Inside a generator's steel terminal box, four M10 studs join the winding's leads to the output cables, at 480 V and 188 A. The board that carries them stands on the earthed floor. From its middle, the studs stand in one row at ±27.5 and ±82.5 mm. They are brass, 45 mm long, with hexagon heads 16 across flats and 6.4 high. Nuts are tightened from above, where nobody can hold the heads; washer, nuts and cable lugs take 28 mm of each stud. Two M6 bolts at ±55 mm in the same row go down into threads under the floor. Bare live parts need 8 mm to earthed metal. There is room for 70 mm across the row and 270 mm along it. The set shakes and runs warm. 1,000 boards are needed yearly.

The board has to insulate, stay stiff under the nuts and resist tracking, so it is GPO-3, a glass-polyester laminate. It is sawn from 25 mm strip to 50 × 220 mm, then pocketed and drilled from below. At 1,000 a year a mould isn't needed for so plain a block.

Each stud comes up from a well 15 mm deep in the underside. The well is 16.2 mm wide, so it holds the 16 mm head by its flats while the nut is turned. The head ends 8.6 mm above the earthed floor, just over the 8 mm asked.

Above each well 10 mm of laminate remains under the nut, which leaves 35 mm of stud for the 28 mm of washer, nuts and lugs. The M6 holes lie midway between studs, with 11 mm of solid board between hole and well.

The model, in FreeCAD:

```python
"""Terminal board."""

import FreeCAD as App
import Part
from FreeCAD import Vector

TERMINAL_BOARD, STUD_PITCH, STUD_WELL = (50, 220, 25), 55, (26, 16.2, 15)
CLEARANCE = {3: 3.4, 4: 4.5, 5: 5.5, 6: 6.6, 8: 9, 10: 11, 12: 13.5}


def row_of(count, pitch, middle=0):
    return [middle + pitch * (k - (count - 1) / 2) for k in range(count)]


def slot(length, width, height):
    """Upright slot with its length along y, centred on the origin."""
    r = width / 2
    y = length / 2 - r
    wire = Part.Wire([
        Part.LineSegment(Vector(r, -y, 0), Vector(r, y, 0)).toShape(),
        Part.Arc(Vector(r, y, 0), Vector(0, y + r, 0), Vector(-r, y, 0)).toShape(),
        Part.LineSegment(Vector(-r, y, 0), Vector(-r, -y, 0)).toShape(),
        Part.Arc(Vector(-r, -y, 0), Vector(0, -y - r, 0), Vector(r, -y, 0)).toShape(),
    ])
    return Part.Face(wire).extrude(Vector(0, 0, height))


def bore(d, y):
    """Clearance hole for a screw of size d, through the board."""
    return Part.makeCylinder(CLEARANCE[d] / 2, TERMINAL_BOARD[2], Vector(0, y, 0))


BOARD_BOLTS = (-STUD_PITCH, STUD_PITCH)
STUDS = row_of(4, STUD_PITCH)

well = slot(*STUD_WELL)
p = Part.makeBox(*TERMINAL_BOARD, Vector(-TERMINAL_BOARD[0] / 2, -TERMINAL_BOARD[1] / 2, 0))
p = p.cut([well.translated(Vector(0, y, 0)) for y in STUDS])
p = p.cut([bore(6, y) for y in BOARD_BOLTS] + [bore(10, y) for y in STUDS])

result = p
Part.show(result)
```
